Stretching a banjo's head means pressing down its edge ring evenly, all the way round. This part does the pressing; 24 hooks pull it. Heights are from the top of the edge ring, radii from the head's axis.

- Edge ring: radius 139.8 to 144.3. The head's collar rises inside it to radius 140.05.
- Hooks: 3.6 mm wire, shanks at radius 147.4, at ±12° from the neck and every 14.5° onward. Each bends inward round a 1.8 mm inside radius centred at radius 143.8, height 8, and its tip then slopes 25° down toward the axis.
- Pull: 267 N a hook. No hook may slip off.
- Tail post: 8 mm round, opposite the neck, its near side at radius 145.4 and up to height 9.5. The strings, 320 N together, pull it against this part.
- The fingerboard, 49 mm wide with its bindings, ends just outside at radius 146.4, its surface at height 11.5. Nothing may stand above that surface there.
- Sweat and constant load. 2,000 a year.

The part is a stiff ring between collar and hook shanks, which leaves radius 140.05 to 145.6, or to 145.4 at the tail post. A brass bar 5 mm thick and 12 mm high fills it, from 140.4 to 145.4. It is rolled, its ends are brazed, and it is then milled, polished and plated with nickel and gold.

The notches follow the hooks' inside bend and slope 25° down toward the axis, so tension draws each tip inward. They are 6 mm wide, to suit a ball cutter and leave the wire side play. Over the fingerboard's end the top is cut down 3 mm for a width of 50 mm, to height 9, below the playing surface.

The longest span is the 24° across the neck, 60 mm. At 7.1 N/mm its end moment is 7.1 x 60²/12 = 2,130 N·mm. The notched section there is at least 8.4 mm high (59 mm³), so the stress is about 36 MPa, low for brass. The tail post bears on plain bar between two notches. It can push the ring in by 0.45 mm at most, until the collar rests on the tone ring inside it.

The part in CadQuery (millimetres):

```python
"""Tension hoop. Its top is at z = 0 and its underside, on the edge ring, at z = -12; the neck lies toward +y.
HOOP_TOP and HOOK_Z are heights from the head's face."""

import math

import cadquery as cq

HOOP_R, HOOP_T, HOOP_EDGE, RELIEF_W, NOTCH_D = 145.4, 5, 1, 50, 6
HOOP_H, HOOP_TOP, RELIEF_DEPTH = 12, 1, 3
HOOKS, HOOK_FIRST, HOOK_PITCH, HOOK_R = 12, 12, 14.5, 147.4  # on each side, in degrees from the neck
HOOK_WIRE = 3.6
HOOK_BEND = 3.6
HOOK_TURN = 115
HOOK_Z = -3
HOOK_ANGLES = [side * (HOOK_FIRST + HOOK_PITCH * i) for side in (1, -1) for i in range(HOOKS)]


def hook_wire(d, shank, tip):
    """A round section along the hook, with the inside of its bend where the hook bears."""
    grow = (d - HOOK_WIRE) / 2
    bend_r = HOOK_BEND + grow
    turn = math.radians(HOOK_TURN)
    path = (
        cq.Workplane("YZ")
        .moveTo(grow, -shank)
        .lineTo(grow, 0)
        .tangentArcPoint(
            (-HOOK_BEND + bend_r * math.cos(turn), bend_r * math.sin(turn)), relative=False
        )
        .polarLine(tip, HOOK_TURN + 90)
    )
    return cq.Workplane("XY", origin=(0, grow, -shank)).circle(d / 2).sweep(path)


notch = hook_wire(NOTCH_D, 1, 5).translate((0, HOOK_R, HOOK_Z - HOOP_TOP))
relief = (
    cq.Workplane("XY", origin=(0, HOOP_R, 0))
    .rect(RELIEF_W, 20)
    .extrude(-RELIEF_DEPTH)
)

hoop = (
    cq.Workplane("XY")
    .circle(HOOP_R)
    .circle(HOOP_R - HOOP_T)
    .extrude(-HOOP_H)
    .faces(">Z")
    .edges()
    .fillet(HOOP_EDGE)
    .cut(relief)
)
for angle in HOOK_ANGLES:
    hoop = hoop.cut(notch.rotate((0, 0, 0), (0, 0, 1), angle))

result = hoop
```
